- Carries oxidiser (nitrogen tetroxide) from a spacecraft's tank manifold to the valve ahead of its main engine.
- Datum: the manifold's outlet, which faces straight down. Both ends are titanium and take 9.53 mm tube, butt to butt.
- The valve's inlet is 250 mm away horizontally, 30 mm to the right (seen from above, looking from the manifold toward the valve) and 40 mm lower. It faces back toward the manifold, level.
- A heat shield's insulation lies 56 mm below the outlet.
- 17 bar, about 0.08 kg/s, 20 g at launch, then years in vacuum. No joint may leak.
- An orbital weld head needs some straight tube at each end.
- One a year.

Nitrogen tetroxide and leak-free joints both point to titanium, welded at each end to titanium fittings. I use grade 2 tube with a 0.9 mm wall. At 17 bar it bears only 1.7 × 7.73 / 1.8 = 7.3 MPa, and the oxidiser runs at about 1.2 m/s.

The path has two bends. The tube drops 40 mm and turns level, already aimed 15° aside. After 112 mm it has gained the 30 mm of offset and straightens toward the valve. Both bends have a 30 mm radius, a little over three diameters, so one former makes them.

This leaves 10 mm straight under the manifold and 134 mm before the valve. The first is short for a weld head, and has to be tried. The pipe's underside stays 11 mm above the shield's insulation.

The part in CadQuery (millimetres):

```python
"""Feed pipe, drawn upside down: the manifold's outlet is the origin, and +z points down."""

import math
import cadquery as cq

FUEL_X = 370
FEED_D = 9.53
FEED_WALL = 0.9
FEED_Z = -125
OUTLET_Z = -85
PIPE_BEND = 30
PIPE_SKEW = 15
PORT_X = 50
ENGINE_X, ENGINE_Y = 20, 30
VALVE_L = 50


def sin(angle):
    return math.sin(math.radians(angle))


def cos(angle):
    return math.cos(math.radians(angle))


def pipe(d, wall, rise, run, aside=0):
    """Up from the origin, then toward -x; on the way it may step aside in y."""
    knee = [(-abs(aside) * cos(PIPE_SKEW) / sin(PIPE_SKEW), aside, rise)] * bool(aside)
    points = [(0, 0, 0), (0, 0, rise), *knee, (-run, aside, rise)]
    path = cq.Wire.makePolygon([cq.Vector(*p) for p in points]).fillet(PIPE_BEND)
    return cq.Workplane("XY").circle(d / 2).circle(d / 2 - wall).sweep(path)


FEED_RISE = OUTLET_Z - FEED_Z


def feed_run(side):
    return FUEL_X - side * ENGINE_X - PORT_X - VALVE_L


side = 1

result = pipe(FEED_D, FEED_WALL, FEED_RISE, feed_run(side), -side * ENGINE_Y)
```
